Where a robot's cables pass from a hanging loop to its lifting carriage, they must be held against a flat wall while the carriage moves 120 mm at up to 800 mm/s. Two M3 screws come through the wall 6.5 mm apart, 16 mm above its lower edge, and stand out 8.5 mm; the wall is 24 mm high. Measured to the left along the wall, as seen from the clamp's side, from the screw nearer the lines, a 5 mm cable runs upright at 7.5 mm and a 6 mm cable at 15 mm, each with a 4 mm line lying on it, away from the wall; 600 clamps are needed a year, and they must not cut or crush the lines.

The screws come from behind the wall, so the clamp carries the threads and needs no nuts inside. It is milled from acetal, which is smooth against moving cables and takes an M3 thread. The threads are 10.3 mm long, more than the 8.5 mm of screw that arrives.

Each pair of lines gets one stepped slot. The step at the wall is as wide as the cable, 6 or 5 mm, and the deeper one is 4 mm wide for the thin line. Depths are 95% of the stacked diameters, 9.5 and 8.55 mm, so the clamp squeezes the lines by 5% and then bears on the wall. Tightening harder can't crush them. The lines flex at the slots' ends at every stroke, and sharp edges there could cut them, so the edges at both ends of each slot are rounded to 0.5 mm.

The block is 30 x 12 x 13 mm. That leaves 3.5 mm behind the deepest slot and 2 mm between the slots, and 3 and 1 mm at the rounded ends. Its top ends flush with the wall's.

CAD program (build123d, mm):

```python
"""Cable clamp. The wall is z = 0, and the clamp lies upside down: y points down from its middle, and x from the screw nearer the lines toward them."""

import math
from collections import namedtuple
from build123d import *

UP = (0, 0, 1)


def outline(corners, plane=Plane.XY):
    """A face through corners (u, v), or (u, v, radius) where the corner is rounded."""
    spots = [Vector(c[0], c[1]) for c in corners]
    turns, edges = [], []
    for k, corner in enumerate(corners):
        here = spots[k]
        if len(corner) < 3 or not corner[2]:
            turns.append((here, None, here))
            continue
        back, on = (spots[k - 1] - here).normalized(), (spots[(k + 1) % len(spots)] - here).normalized()
        half = math.acos(back.dot(on)) / 2
        run = corner[2] / math.tan(half)
        turns.append((here + back * run, here + (back + on).normalized() * (corner[2] / math.sin(half) - corner[2]), here + on * run))
    for (start, middle, end), (following, _, _) in zip(turns, turns[1:] + turns[:1]):
        if middle is not None:
            edges.append(Edge.make_three_point_arc(start, middle, end))
        if (following - end).length > 1e-6:
            edges.append(Edge.make_line(end, following))
    face = Face(Wire(edges))
    return plane * (face if face.normal_at().Z > 0 else -face)


def level(z):
    return Plane.XY.offset(z)


def oblong(x0, x1, half, r=0):
    return [(x0, -half, r), (x1, -half, r), (x1, half, r), (x0, half, r)]


def turned(corners, x=0):
    """A body of revolution about the upright axis at x, from corners (radius, z)."""
    return Solid.revolve(outline(corners, Plane((x, 0, 0), (0, 1, 0), (1, 0, 0))), 360, Axis((x, 0, 0), UP))


PITCH = {3: 0.5, 4: 0.7, 5: 0.8, 6: 1}
POINT = math.tan(math.radians(20))  # of a 140 degree drill
Holes = namedtuple("Holes", "places way d depth through thread pitch length head head_depth sink fit flat", defaults=(True, 0, 0, 0, 0, 0, 0, False, False))


def on(points, z):
    return [(x, y, z) for x, y in points]


def tapped(m, length, places, way, through=False, pitch=0):
    pitch = pitch or PITCH[m]
    return Holes(places, way, round(m - pitch, 1), length if through else length + 3 * pitch, through, m, pitch, length)


def drill(*patterns):
    """Cuts hole patterns out of the part that is being built."""
    cutters = []
    for h in patterns:
        r, floor = h.d / 2, h.depth + h.through * 0.5
        if h.thread:
            side = [(h.thread / 2, -0.5), (h.thread / 2, floor)] if h.through else [(h.thread / 2, -0.5), (h.thread / 2, h.length), (r, h.length), (r, floor)]
        elif h.head:
            side = [(h.head / 2, -0.5), (h.head / 2, h.head_depth), (r, h.head_depth), (r, floor)]
        else:
            side = [(r, -0.5), (r, floor)]
        if h.sink:
            side[:1] = [(h.sink / 2 + 0.2, -0.2), (side[0][0], h.sink / 2 - side[0][0])]
        if h.fit and not (h.through or h.flat):
            side += [(r - 0.1, floor), (r - 0.1, floor + 1)]
        tip = 0 if h.through or h.flat else side[-1][0] * POINT
        cutter = turned([(0, side[0][1]), *side, (0, side[-1][1] + tip)])
        cutters += [Plane(place, z_dir=h.way) * cutter for place in h.places]
    add(cutters, mode=Mode.SUBTRACT)


def slab(corners, z0, z1, mode=Mode.ADD):
    extrude(outline(corners, level(z0)), z1 - z0, dir=UP, mode=mode)


CLAMP_THICK, CLAMP_HIGH, SQUEEZE, THIN, PAIRS = 13, 12, 0.95, 4, (6, 5)
SLOT_EDGE = 0.5  # rounding at both ends of the slots, where the lines flex
MOVING_PLAN, MOVING_SLOTS = oblong(-10, 20, CLAMP_HIGH / 2), (15, 7.5)
FIXED_THREADS, MOVING_THREADS = (tapped(3, 10.3, on(points, 0), UP) for points in ([(-9, 0), (7, 0)], [(0, 2), (-6.5, 2)]))


def clamp_slots(places):
    """The stepped slots of a clamp: the ends of each step along x, and its depth."""
    return [(x - width / 2, x + width / 2, SQUEEZE * deep) for x, d in zip(places, PAIRS) for width, deep in ((d, d), (THIN, d + THIN))]


def slotted(x0, x1, deep):
    """The block with one step of a slot, rounded at both ends. The clamp is what these blocks have in common."""
    with BuildPart() as block:
        slab(MOVING_PLAN, 0, CLAMP_THICK)
        slab(oblong(x0, x1, CLAMP_HIGH), 0, deep, Mode.SUBTRACT)
        middles = [(e, e.center()) for e in block.edges()]
        fillet([e for e, p in middles if abs(p.Y) > CLAMP_HIGH / 2 - 0.01 and x0 - 0.01 < p.X < x1 + 0.01 and p.Z < deep + 0.01], SLOT_EDGE)
    return block.part


MOVING_CUTS = clamp_slots(MOVING_SLOTS)
plan = MOVING_PLAN
cuts = MOVING_CUTS
screws = MOVING_THREADS

with BuildPart() as clamp:
    slab(plan, 0, CLAMP_THICK)
    for cut in cuts:
        add(slotted(*cut), mode=Mode.INTERSECT)
    drill(screws)

result = clamp.part
```
